- Keeps the stray field of a motor's windings away from the brake and magnetic encoders behind them.
- It lies on the flat front of an aluminium bearing seat. Three M3 threads there are on a 72 circle, at 90°, 210° and 330°.
- A boss 59 across, with a 1 mm radius at its root, stands forward through the middle.
- The housing round it has a bore of 115.
- The windings end 2 mm in front of the seat. They lie outside a radius of 41.
- The motor's plug, 20.5 × 8.3 with round ends, must pass at (0, -52.7), its long side along x. An 8 mm hole for sensor leads lies at radius 53, 142.5°.

With 2 mm between seat and windings, the shield has to be sheet. I take 0.5 mm DC01, a soft steel that draws the field into itself, and it leaves 1.5 mm to the copper. A flat outline with three holes and two notches is quick to cut by laser and needs no tool. Zinc plating keeps rust off.

The disc covers as much as its neighbours allow: 113 outside, 1 mm short of the housing all round, and 62 inside, which clears the boss and its root radius.

The plug and the sensor leads get notches open to the rim, 24 and 10 mm wide and 9.5 mm deep. Closed holes of that size would break through the edge. The screw heads stand out further than the windings' gap, but on the 72 circle they lie inside the coils.

The model, in build123d:

```python
"""Magnetic shield."""

import math
from build123d import *

def polar(radius, angle):
    return radius * math.cos(math.radians(angle)), radius * math.sin(math.radians(angle))


def spaced(count, first=0):
    return [first + k * 360 / count for k in range(count)]


def on_circle(d, count, first=0):
    return [polar(d / 2, angle) for angle in spaced(count, first)]


CLEAR = {2.5: 2.9, 3: 3.4, 4: 4.5, 6: 6.6}  # ISO 273 medium
THERMISTOR_ANGLE = 142.5
SHIELD_D, SHIELD_BORE, SHIELD_T, SHIELD_SCREWS = 113, 62, 0.5, on_circle(72, 3, 90)
PHASE_PLACE = (0, -52.7)
SENSOR_HOLE_R = 53
SENSOR_HOLE = [polar(SENSOR_HOLE_R, THERMISTOR_ANGLE)]

with BuildPart() as shield:
    with BuildSketch():
        Circle(SHIELD_D / 2)
        Circle(SHIELD_BORE / 2, mode=Mode.SUBTRACT)
        with Locations(*SHIELD_SCREWS):
            Circle(CLEAR[3] / 2, mode=Mode.SUBTRACT)
        for (x, y), width in (PHASE_PLACE, 24), (SENSOR_HOLE[0], 10):  # notches for the leads
            with PolarLocations(SHIELD_D / 2, 1, math.degrees(math.atan2(y, x))):
                RectangleRounded(19, width, 3, mode=Mode.SUBTRACT)
    extrude(amount=SHIELD_T)

result = shield.part
```
